The moving head of a soldering robot has a U-shaped cover, open at top and back, and this part closes both. Measure x to the operator's left from the middle, y back from the cover's inner front wall, and depth down from the cover's top edge. The cover is 102 mm wide inside, with front corners of 12 mm radius. A plate 1.5 mm down offers M3 threads at x ±35, y 133. Two spacers end at y 203.5 with M4 threads at x 36 and -40, 87 mm down; a shelf for the drag chain is clamped there from behind. A motor brake of 42 mm diameter passes out at x -12, 32 mm down, and the cables at x 38, 60 mm down, in a grommet for a 20 mm hole. The fixed beam's top is 154 mm down. The head runs at 500 mm/s in flux fumes. We build 300 a year.

Top and back can be one sheet with one bend, which leaves no seam at the upper rear edge. 5052 aluminium takes the tight 1.5 mm inside radius. The sheet is 1.5 mm thick, so the top lies flush with the cover when it rests on the plate.

It is 101.8 mm wide, 0.1 mm clear of the cover on each side, and its front corners follow the 12 mm radius. The back leg is 139 mm high and ends 15 mm above the beam.

The chain's pull does not bend the sheet: the shelf is clamped through it, straight onto the two spacers. The brake's hole is 47 mm, so 2.5 mm stays free all round and the motor can be shifted a little to tension its belt. About 24 mm of sheet remains between that hole and the 20 mm one for the grommet.

The model, in FreeCAD:

```python
"""Head lid. Top and back of the head; it lies on its top, with the operator's right at -x."""

import math

import FreeCAD as App
import Part
from FreeCAD import Vector

BACK = Vector(0, 1, 0)
UP = Vector(0, 0, 1)
DOWN = Vector(0, 0, -1)
BOTH = (-1, 1)
CLEAR = {3: 3.4, 4: 4.5, 5: 5.5, 6: 6.6}
COLUMN_Y = 410
WEB = 5
PAD = 6
BLOCK_H = 13
SADDLE_Z = PAD + BLOCK_H
SADDLE_T = 8
SADDLE_TOP = SADDLE_Z + SADDLE_T
COVER_Z = SADDLE_TOP + 1
WALL_TOP = SADDLE_TOP + 6
BRAKE_D = 42
Z_MOTOR_AT = -111
HEAD_X = -68
HEAD_W = 105
HEAD_FRONT = 265
HEAD_TOP = 721
HEAD_BACK, HEAD_STEP_Z, HEAD_R, SKIN = 471.5, 582, 12, 1.5
X_WEB_Y = COLUMN_Y + COVER_Z
PLATE_T = WEB + PAD
PLATE_BACK = X_WEB_Y - WALL_TOP
PLATE_W = HEAD_W - 2 * SKIN
PLATE_MID = PLATE_BACK - PLATE_T / 2
LID_SCREW = 35
PILLAR_X = (-104, -28)
PILLAR_Z = 634
Z_BELT_X = -56
Z_MID = 578
HEAD_WAY = (-106, 647)
LID_GROMMET_Z, LID_GROMMET_D = 661, 20


def span(size, middle=0):
    return middle - size / 2, middle + size / 2


def drill(shape, points, way, d, depth):
    """Holes into a face that looks along way."""
    return shape.cut([Part.makeCylinder(d / 2, depth, Vector(*p), way * -1) for p in points])


def flange(edge, out, length, height, t, r):
    """A leg bent up by 90 degrees from a sheet on z = 0; edge is the middle of the line where the flat ends."""
    along = out.cross(UP)
    start = Vector(*edge) - along * (length / 2)

    def at(x, z):
        return start + out * x + UP * z

    R = r + t
    c = math.sqrt(0.5)
    leg = Part.Wire([
        Part.Arc(at(0, 0), at(R * c, R - R * c), at(R, R)).toShape(),
        Part.makeLine(at(R, R), at(R, height)),
        Part.makeLine(at(R, height), at(r, height)),
        Part.makeLine(at(r, height), at(r, R)),
        Part.Arc(at(r, R), at(r * c, R - r * c), at(0, t)).toShape(),
        Part.makeLine(at(0, t), at(0, 0)),
    ])
    return Part.Face(leg).extrude(along * length)


def head_plan(back):
    """The room inside the head cover, from its front wall."""
    x0, x1 = span(PLATE_W - 0.2)
    y0, y1 = 0.1, back - HEAD_FRONT - SKIN
    r = HEAD_R
    k = r * (1 - math.sqrt(0.5))
    plan = Part.Wire([
        Part.makeLine(Vector(x0 + r, y0, 0), Vector(x1 - r, y0, 0)),
        Part.Arc(Vector(x1 - r, y0, 0), Vector(x1 - k, y0 + k, 0), Vector(x1, y0 + r, 0)).toShape(),
        Part.makeLine(Vector(x1, y0 + r, 0), Vector(x1, y1, 0)),
        Part.makeLine(Vector(x1, y1, 0), Vector(x0, y1, 0)),
        Part.makeLine(Vector(x0, y1, 0), Vector(x0, y0 + r, 0)),
        Part.Arc(Vector(x0, y0 + r, 0), Vector(x0 + k, y0 + k, 0), Vector(x0 + r, y0, 0)).toShape(),
    ])
    return Part.Face(plan)


front, back = HEAD_FRONT + SKIN, HEAD_BACK - HEAD_FRONT - SKIN
part = head_plan(HEAD_BACK - 2 * SKIN).extrude(UP * SKIN)
part = part.fuse(flange((0, back - 2 * SKIN, 0), BACK, PLATE_W - 0.2, HEAD_TOP - HEAD_STEP_Z, SKIN, SKIN))
part = part.removeSplitter()
part = drill(part, [(s * LID_SCREW, PLATE_MID - front, 0) for s in BOTH], DOWN, CLEAR[3], SKIN)
part = drill(part, [(HEAD_X - x, back, HEAD_TOP - PILLAR_Z) for x in PILLAR_X], BACK, CLEAR[4], SKIN)
part = drill(part, [(HEAD_X - HEAD_WAY[0], back, HEAD_TOP - LID_GROMMET_Z)], BACK, LID_GROMMET_D, SKIN)
part = drill(part, [(HEAD_X - Z_BELT_X, back, HEAD_TOP - Z_MID + Z_MOTOR_AT)], BACK, BRAKE_D + 5, SKIN)  # for the Z motor's brake

result = part
Part.show(result)
```
